- Job: keeps rain, snow and hands off the engine of a small tracked machine, and lets it be refuelled.
- Datum: the plane of two frame rails' tops, from their front end; x from the middle. The rails are 38 mm wide, at x = ±278, with M5 threads 30, 180 and 330 mm from the front.
- Engine and tank reach 90 mm above that plane, and x = 148 at the tank. The fuel cap, 64 mm wide, lies at x = 22, 90 mm from the front.
- A hatch, 296 × 230 mm, lies on top over the cap. It has a 110 mm hole there to refuel through, which lets some rain fall on the tank. Its six screws are at x = ±115, at 15, 95 and 175 mm.
- A voltage regulator with a 60 × 20 mm hole pattern needs a cool metal wall near the front left.
- Engine air must pass fore and aft.
- The hot silencer lies 216 to 335 mm from the front. Its level top is 17 mm above the sloping plane at the near end and 15 mm below it at the far one. Its tail pipe, 26 mm wide, rises behind it and ends about level with the plane, at 367 mm.
- 12 a year.

At this number a folded sheet is the cheapest shell. One blank of 1.21 mm DC01 gets six bends, all parallel, so a plain press brake makes it and no corner is welded. Both ends stay open for the engine's air.

Bare, the open ends wouldn't keep hands out: each is up to 514 mm wide and 106 mm high, and the hot silencer ends only 20 mm inside the rear one, 15 mm below the plane. So each end takes a screen of steel mesh, with openings of 6 mm at most, on a frame of 12 × 12 × 1 mm steel angle. With 1 mm wire, 73% of the mesh stays open to the air.

The screens are pieces of their own, asked of their designer. The mesh stands 6 and 349 mm from the rails' front end, and the frame's other leg runs forward along the cover's inside. So far in, the front screen is safe from the hitch of the lifted broom, which comes within 5 mm of the cover. It is cut out round the tank, 3 to 5 mm clear of it, and its cut edge is bound. Four 3.2 mm blind rivets hold each screen, in 3.3 mm holes through skirts and slopes. The top has none: at the front their heads would lift the hatch, and at both ends the angle keeps the edge straight.

The screens end at the rails. Below these a hand still reaches the silencer, and behind the cover the tail pipe. Before the machine runs, both need a perforated heat guard of their own, open at the pipe's mouth. The model below is the folded sheet with the screens' rivet holes; the screens and this guard are still to be drawn, and the machine mustn't run without them.

The section follows its neighbours. Flanges lie on the rails with three 5.5 mm holes each. Upright skirts rise to 49 mm, slopes lean in above them, and a 300 mm wide top lies at 107 mm, which clears the cap by about 16 mm. The slopes shed water and stiffen the thin sheet.

The left skirt has four holes for the regulator, so the sheet carries its heat away. A 150 × 140 mm opening over the cap leaves room for a hand. Round it, six 6.4 mm holes take clinch nuts for the hatch, since sheet this thin holds no thread. The cover is 367 mm long and powder coated.

CAD program (build123d, mm):

```python
"""Top cover. In the frame of the front rails."""

from build123d import *

T1 = 1.21
TUBE = 38.1
WALL = 2.1
CLEAR = {3: 3.4, 4: 4.5, 5: 5.5, 6: 6.6, 8: 9, 10: 11, 12: 13.5}
CLINCH = {5: (6.4, 8.7, 2), 6: (8.7, 11, 4)}  # by thread: hole, body, height
HULL_X = 297
POST_X = HULL_X - TUBE / 2
COVER_S, COVER_X, COVER_TOP_X, COVER_SKIRT, COVER_H = (-12, 355), 258, 150, 49, 107
COVER_SCREWS = (30, 180, 330)
HATCH_SCREWS = [(x, s) for x in (-115, 115) for s in (15, 95, 175)]
FILLER = (22, 90)  # the fuel cap, across and along the cover
REGULATOR_SCREWS = [(s, h) for s in (60, 120) for h in (16, 36)]
SCREEN_SS, SCREEN_RIVET = (0, 343), 3.3  # places of the end screens' rivets along the cover, and their holes
X, Y, Z = Vector(1, 0, 0), Vector(0, 1, 0), Vector(0, 0, 1)


def at(point, axis=Z):
    """A place whose z points along axis; its x points to the rear if the axis lies across the machine."""
    return Plane(point, x_dir=Y if abs(Vector(axis).X) > 0.9 else X, z_dir=axis).location


def strip(points, t, plane=Plane.YZ):
    """Section of bent sheet: the metal lies left of the line through points; inside radii are one thickness (1.3 from 3 mm)."""
    line, r = [Vector(*p) for p in points], bend_radius(t)
    ways = [(b - a).normalized() for a, b in zip(line, line[1:])]
    lefts = [Z.cross(w) for w in ways]
    other = [p + (a + b) * (t / (1 + a.dot(b))) for p, a, b in zip(line, lefts[:1] + lefts, lefts + lefts[-1:])]
    with BuildSketch(plane) as section:
        Polygon(*line, *other[::-1], align=None)
        for p, q, a, b in zip(line[1:], other[1:], ways, ways[1:]):
            outside, inside = (p, q) if a.cross(b).Z > 0 else (q, p)
            fillet(section.vertices().sort_by_distance(inside)[0], r)
            fillet(section.vertices().sort_by_distance(outside)[0], r + t)
    return section.sketch


def bend_radius(t):
    return t if t < 3 else round(1.3 * t)


def wall_holes(places, d, depth=WALL + 1):
    """Holes that go down from each place through one wall."""
    return [p * Solid.make_cylinder(d / 2, depth, Plane((0, 0, -depth))) for p in places]


half = [(HULL_X - 5, T1), (COVER_X, T1), (COVER_X, COVER_SKIRT), (COVER_TOP_X, COVER_H)]
with BuildPart() as part:
    extrude(strip(half + [(-x, h) for x, h in half[::-1]], T1, Plane.XZ.offset(-COVER_S[0])), COVER_S[1] - COVER_S[0], Y)
    add(wall_holes([Pos(side * POST_X, s, T1) for side in (1, -1) for s in COVER_SCREWS], CLEAR[5], T1), mode=Mode.SUBTRACT)
    add(wall_holes([at((COVER_X, s, h), X) for s, h in REGULATOR_SCREWS], CLEAR[5], T1), mode=Mode.SUBTRACT)
    for side in (1, -1):  # the end screens are riveted to skirts and slopes; on the top, the front one's rivet heads would lift the hatch
        out = X * (side * (COVER_H - COVER_SKIRT)) + Z * (COVER_X - COVER_TOP_X)  # square to the slope
        skirt = [at((side * COVER_X, s, COVER_SKIRT / 2), X * side) for s in SCREEN_SS]
        slope = [at((side * (COVER_X + COVER_TOP_X) / 2, s, (COVER_SKIRT + COVER_H) / 2), out) for s in SCREEN_SS]
        add(wall_holes(skirt + slope, SCREEN_RIVET), mode=Mode.SUBTRACT)
    with BuildSketch(Plane.XY.offset(COVER_H)):
        with Locations(*HATCH_SCREWS):
            Circle(CLINCH[5][0] / 2)
        with Locations(FILLER):
            RectangleRounded(150, 140, 20)
    extrude(amount=-T1, mode=Mode.SUBTRACT)

result = part.part
```
